The plastic handle of a quarter-turn valve needs a metal core that drives the stem and takes the stop load. Plastic is moulded round it, to about 22 mm across.

Datum: the valve's axis, z = 0 on the barrel's flat top; angles anticlockwise from above, handle shut.
- Stem 5.95 mm, top at z = 15.5. A flat 0.8 mm deep faces 180° from z = 7 up, for an M4 set screw at z = 11.5.
- Stop lug on the barrel: 0 to 25°, radius 8.25 to 10.5, 2.5 mm high. The handle opens 90° anticlockwise from shut.
- A hexagon, 13.9 mm over corners, stands round the stem up to z = 5.5 and must stay clear.
- Hand torque 2 N·m.
- 3,000 a year.

I turn the core from C360 brass, which cuts cleanly and takes a good M4 thread. It starts 0.5 mm above the barrel and ends level with the stem.

The upper hub is 14 mm across with a 6 mm bore, which gives the set screw 4 mm of wall. Below it a skirt, bored 14.5 mm and 6 mm deep, clears the hexagon by 0.3 mm at the corners and 1 mm on top.

The skirt's rim widens to 19.6 mm to meet the lug. A notch of 115° leaves 90° of swing past the 25° lug, and its 2.5 mm height leaves 0.5 mm over it. Rim and lug overlap by 1.55 x 2 mm. At a 9 mm radius, 2 N·m gives about 220 N, or 71 MPa, which brass carries and ABS would not.

The steps between the three diameters keep the plastic from sliding down the core. On a smooth, round core, only the plastic's shrinkage would keep it from sliding up, or from turning under the hand's 2 N·m. So the upper hub has three blind holes, 5 mm across and 2 mm deep, at 0°, 90° and 270°, level with the set screw. The plastic fills them, which holds it both ways; there 2 N·m shears the ABS with about 5 MPa and presses it with about 13, where it yields at about 23 and 40. A knurl over the whole hub would hold too, but its grooves would let plastic run into the set screw's thread.

CAD program (build123d, mm):

```python
"""Handle insert. z = 0 is its lower end, 0.5 above the barrel's flat top.

STEM_TOP, HANDLE_Z and SET_Z are heights over the gas line's axis, 20.5 below that top.
"""

from build123d import *

EDGE = 0.3  # the rim ends this far below the notch's top
LUG_ANGLE = 25
STEM_TOP = 36
HANDLE_Z = 21
HUB_D = 22.5
NOTCH_H = 2.5
SWING = 90
HUB_INSERT_D, HUB_INSERT_BORE, HUB_INSERT_H = 14, 6, STEM_TOP - HANDLE_Z
SKIRT_D, SKIRT_L, SKIRT_BORE, SKIRT_BORE_L, STOP_D = 17.5, 7.5, 14.5, 6, 19.6  # the insert's skirt, whose rim meets the stop lug
HUB_INSERT = [(STOP_D, 0), (STOP_D, NOTCH_H - EDGE), (SKIRT_D, NOTCH_H - EDGE), (SKIRT_D, SKIRT_L), (HUB_INSERT_D, SKIRT_L),
              (HUB_INSERT_D, HUB_INSERT_H)]
SET_D = 4
SET_Z = 32
GRIP_D, GRIP_AT = 5, 5  # blind holes that the plastic fills, and how far their floors are from the axis
UPWARD = (Align.CENTER, Align.CENTER, Align.MIN)
CUT = Mode.SUBTRACT


def rod(d, z0, z1, mode=Mode.ADD):
    """A cylinder about Z, from z0 up to z1."""
    with Locations((0, 0, z0)):
        Cylinder(d / 2, z1 - z0, align=UPWARD, mode=mode)


def half(section):
    """The half face between a section and the Z axis."""
    points = [(0, section[0][1]), *section, (0, section[-1][1])]
    return Face(Wire.make_polygon([(d / 2, 0, z) for d, z in points]))


def sector(radius, start, angle, z):
    """A sector about Z, at height z."""
    arc = Edge.make_circle(radius, Plane.XY.offset(z), start, start + angle)
    return Face(Wire([Edge.make_line((0, 0, z), arc @ 0), arc, Edge.make_line(arc @ 1, (0, 0, z))]))


def notch():
    """The room in which the barrel's lug runs."""
    return Solid.extrude(sector(HUB_D, -SWING, SWING + LUG_ANGLE, 0), (0, 0, NOTCH_H))


with BuildPart() as part:
    revolve(half(HUB_INSERT), Axis.Z)
    Hole(HUB_INSERT_BORE / 2)
    rod(SKIRT_BORE, 0, SKIRT_BORE_L, CUT)
    add(notch(), mode=CUT)
    with Locations(Plane((0, 0, SET_Z - HANDLE_Z), z_dir=(-1, 0, 0))):
        rod(SET_D, 0, HUB_INSERT_D, CUT)
    with Locations(*[Plane((0, 0, SET_Z - HANDLE_Z), z_dir=way) for way in ((1, 0, 0), (0, 1, 0), (0, -1, 0))]):
        rod(GRIP_D, GRIP_AT, HUB_INSERT_D, CUT)

result = part.part
```
